- Body of a servo motor: holds the stator, joins both end pieces and carries off about 200 W, half of it to still air and half through the front end piece. 2,000 a year.
- Datum: front end and axis. Length 215 mm, within a 150 mm square.
- Stator: steel stack 120.2 mm (-0.045 / +0.065), from 19 to 159 mm, put in from the front. It must hold 43 N m at 100 °C and be clocked by the 6.4 mm groove along its underside. Resin of 116 mm follows it.
- End pieces: 6 mm spigots, 120.04 js6 in front and 120 h6 at the rear; at each end eight M6 screws at (41.3, 59.7) and its mirror images, reaching in up to 15 mm; 4 mm dowels at (0, -68) in front and (-46, -46) at the rear.
- On top: a plate sealed round the lead exit, four M4 on 44 x 38 mm about 178 mm; an M5 earth screw at 160 mm. Motor leads and a brake plug at 200 mm must be reached from there.
- A 36 x 70 mm rating plate on one side.
- Oil splash, IP65.

The section is the same from end to end, so I extrude it in 6063-T6 and saw it; aluminium also spreads the heat. Notched corners leave four arms for the M6 threads, 17 mm deep. The wall is 15 mm on top and 9 mm behind the side panels, which are sunk 6 mm and take the rating plate.

The bore comes at 118 mm. I turn it to 120 H6 from the front as far as 159 mm, and the 1 mm step stops the stack. The last 7 mm are turned to 120 H6 for the rear spigot.

The loosest stack has 0.133 mm of interference. Aluminium outgrows steel here by 0.00137 mm/K, so 0.023 mm is left at 100 °C, and the fit still carries the torque. A hole underneath takes a 6 mm pin that clocks the stack.

The 28 x 40 mm window runs from 166 to 206 mm, behind the stack and short of the rear register. An O-ring groove 1.15 mm deep surrounds the window and the four M4 threads.

The model, in FreeCAD:

```python
"""Housing. The origin is on the axis at the front end; z runs to the rear, y is up, and x is to the right as seen from the rear.

Stations (STACK_AT, STACK_END, STATOR_PIN_AT, WINDOW_AT, BOX_AT and the second figure of EARTH_AT) are counted from the motor's mounting face, FLANGE_T = 18 mm in front of the origin.
"""

import math
import FreeCAD as App
import Part
from FreeCAD import Vector

FRAME = 150
HALF = FRAME / 2
LEAD_IN = 0.5
PITCH = {2.5: 0.45, 3: 0.5, 4: 0.7, 5: 0.8, 6: 1, 8: 1.25}  # ISO 261 coarse threads
DRILL_POINT = 140
FACE_GROOVE_W = 2
FACE_GROOVE_DEPTH = 1.15
FLANGE_T = 18
TIE_AT = (41.3, 59.7)  # eight screws at each end of the housing
TIE, TIE_DEPTH = 6, 17
SPIGOT_H = 6
DOWEL_D = 4
DOWEL_DEPTH = 8
FRONT_DOWEL, REAR_DOWEL = (0, -68), (-46, -46)
HOUSING_L = 215
NOTCH, NOTCH_R, BEVEL = 47.5, 10, 12
PANEL_DEPTH, PANEL_RIM, PANEL_FLOOR = 6, 54, 49
EDGE_R = 0.6
HOUSING_BORE = 118  # as extruded
WINDOW_W, WINDOW_L, WINDOW_R, WINDOW_AT = 28, 40, 7, 204  # way for the leads, and to the brake's socket
WINDOW_SEAL = (54, 66, 14)  # middle line of the O-ring round it: width, length, radius
EARTH_AT, EARTH_SCREW, EARTH_DEPTH = (-10, 178), 5, 9.5  # across, station
STATOR_D = 120
STACK_AT = 37
STACK_L = 140
STACK_END = STACK_AT + STACK_L
STATOR_PIN_D = 6
STATOR_PIN_AT = 42
STATOR_PIN_PRESS = 0.03
BOX_AT = 196
ADAPTER_SCREWS, ADAPTER_SCREW, ADAPTER_DEPTH = (44, 38), 4, 7


def polar(radius, angle):
    return radius * math.cos(math.radians(angle)), radius * math.sin(math.radians(angle))


def turn(point, angle):
    c, s = polar(1, angle)
    return point[0] * c - point[1] * s, point[0] * s + point[1] * c


def corners_of(width, length):
    return [(sx * width / 2, sy * length / 2) for sx, sy in ((1, 1), (-1, 1), (-1, -1), (1, -1))]


def eightfold(point):
    """A point and its mirror image in the diagonal, in each of the four corners."""
    return [turn(p, a) for a in range(0, 360, 90) for p in (point[::-1], point)]


def down(z, places):
    """Where holes enter a face that looks toward +z."""
    return [App.Placement(Vector(x, y, z), App.Rotation()) for x, y in places]


def up(z, places):
    """Where holes enter a face that looks toward -z."""
    return [App.Placement(Vector(x, y, z), App.Rotation(Vector(1, 0, 0), 180)) for x, y in places]


def placed(shape, placements):
    """A copy of the shape at each placement."""
    return [shape.transformed(p.toMatrix()) for p in placements]


def outline(corners):
    """A flat face through corners (u, v, radius)."""
    points = [Vector(u, v, 0) for u, v, radius in corners]
    arcs = []
    for i, (u, v, radius) in enumerate(corners):
        point = points[i]
        back = (points[i - 1] - point).normalize()
        ahead = (points[(i + 1) % len(points)] - point).normalize()
        half = back.getAngle(ahead) / 2
        inward = (back + ahead).normalize()
        reach = radius / math.tan(half)
        arcs.append((point + back * reach, point + inward * (radius / math.sin(half) - radius), point + ahead * reach))
    edges = []
    for i, arc in enumerate(arcs):
        edges.append(Part.LineSegment(arcs[i - 1][2], arc[0]).toShape())
        edges.append(Part.Arc(*arc).toShape())
    return Part.Face(Part.Wire(edges))


def pocket(width, length, radius, depth):
    """A rectangle with rounded corners, from z = 0 downward."""
    return outline([(x, y, radius) for x, y in corners_of(width, length)]).extrude(Vector(0, 0, -depth))


def point_of(d, angle=DRILL_POINT):
    return d / 2 / math.tan(math.radians(angle / 2))


def tap_drill(d):
    return round(d - PITCH[d] + 0.01, 1)


def drill_depth(d, depth):
    return depth + 2 * PITCH[d]


def drilled(d, depth, angle=DRILL_POINT):
    """A blind hole from z = 0 downward, with the drill's point."""
    hole = Part.makeCylinder(d / 2, depth, Vector(0, 0, -depth))
    point = Part.makeCone(d / 2, 0, point_of(d, angle), Vector(0, 0, -depth), Vector(0, 0, -1))
    return hole.fuse(point)


def tapped(d, depth):
    """A blind thread from z = 0 downward, and the tap drill's hole under it."""
    hole = drilled(tap_drill(d), drill_depth(d, depth))
    return hole.fuse(Part.makeCylinder(d / 2, depth, Vector(0, 0, -depth))).removeSplitter()


TIES = eightfold(TIE_AT)


def cross(bevel, radius):
    """The corners of the notched square, in a list for each quarter."""
    quarter = [(HALF, NOTCH - bevel, radius), (HALF - bevel, NOTCH, radius), (NOTCH, NOTCH, NOTCH_R), (NOTCH, HALF - bevel, radius), (NOTCH - bevel, HALF, radius)]
    return [[(*turn(c, a), c[2]) for c in quarter] for a in range(0, 360, 90)]


def housing_profile():
    panel = [(HALF, -PANEL_RIM / 2, EDGE_R), (HALF - PANEL_DEPTH, -PANEL_FLOOR / 2, EDGE_R), (HALF - PANEL_DEPTH, PANEL_FLOOR / 2, EDGE_R), (HALF, PANEL_RIM / 2, EDGE_R)]
    a, b, c, d = cross(BEVEL, EDGE_R)
    return outline([*panel, *a, *b, *[(-x, -y, r) for x, y, r in panel], *c, *d])


HOUSING_TOP = App.Placement(Vector(0, HALF, -FLANGE_T), App.Rotation(Vector(0, 1, 1), 180))  # its y is the station
ADAPTER_HOLES = corners_of(*ADAPTER_SCREWS)


def on_top(places):
    """Where holes enter the top of the housing, from (across, station)."""
    return [HOUSING_TOP * p for p in down(0, places)]


seat, c = STACK_END - FLANGE_T, 2 * LEAD_IN
housing = housing_profile().extrude(Vector(0, 0, HOUSING_L))
housing = housing.cut(Part.makeCylinder(HOUSING_BORE / 2, HOUSING_L))

# stator's seat and rear spigot's seat, each with its lead-in
housing = housing.cut(Part.makeCone(STATOR_D / 2 + LEAD_IN, STATOR_D / 2, c))
housing = housing.cut(Part.makeCylinder(STATOR_D / 2, seat - c, Vector(0, 0, c)))
housing = housing.cut(Part.makeCone(STATOR_D / 2, STATOR_D / 2 + LEAD_IN, c, Vector(0, 0, HOUSING_L - c)))
housing = housing.cut(Part.makeCylinder(STATOR_D / 2, SPIGOT_H, Vector(0, 0, HOUSING_L - SPIGOT_H - c)))

# screws and dowels at both ends
housing = housing.cut(placed(tapped(TIE, TIE_DEPTH), up(0, TIES) + down(HOUSING_L, TIES)))
dowel_hole = drilled(DOWEL_D - 0.2, DOWEL_DEPTH + 1)
dowel_hole = dowel_hole.fuse(Part.makeCylinder(DOWEL_D / 2, DOWEL_DEPTH, Vector(0, 0, -DOWEL_DEPTH))).removeSplitter()
housing = housing.cut(placed(dowel_hole, up(0, [FRONT_DOWEL]) + down(HOUSING_L, [REAR_DOWEL])))

# window and the groove round it
window = pocket(WINDOW_W, WINDOW_L, WINDOW_R, HALF / 2)
housing = housing.cut(placed(window, on_top([(0, WINDOW_AT)])))
width, length, radius = WINDOW_SEAL
groove = pocket(width + FACE_GROOVE_W, length + FACE_GROOVE_W, radius + FACE_GROOVE_W / 2, FACE_GROOVE_DEPTH)
groove = groove.cut(pocket(width - FACE_GROOVE_W, length - FACE_GROOVE_W, radius - FACE_GROOVE_W / 2, FACE_GROOVE_DEPTH))
housing = housing.cut(placed(groove, on_top([(0, BOX_AT)])))

# stator's pin
housing = housing.cut(Part.makeCylinder((STATOR_PIN_D - STATOR_PIN_PRESS) / 2, HALF / 2, Vector(0, -HALF, STATOR_PIN_AT - FLANGE_T), Vector(0, 1, 0)))

# adapter's screws and the earth screw
housing = housing.cut(placed(tapped(ADAPTER_SCREW, ADAPTER_DEPTH), on_top([(x, BOX_AT + y) for x, y in ADAPTER_HOLES])))
housing = housing.cut(placed(tapped(EARTH_SCREW, EARTH_DEPTH), on_top([EARTH_AT])))

result = housing.removeSplitter()
Part.show(result)
```
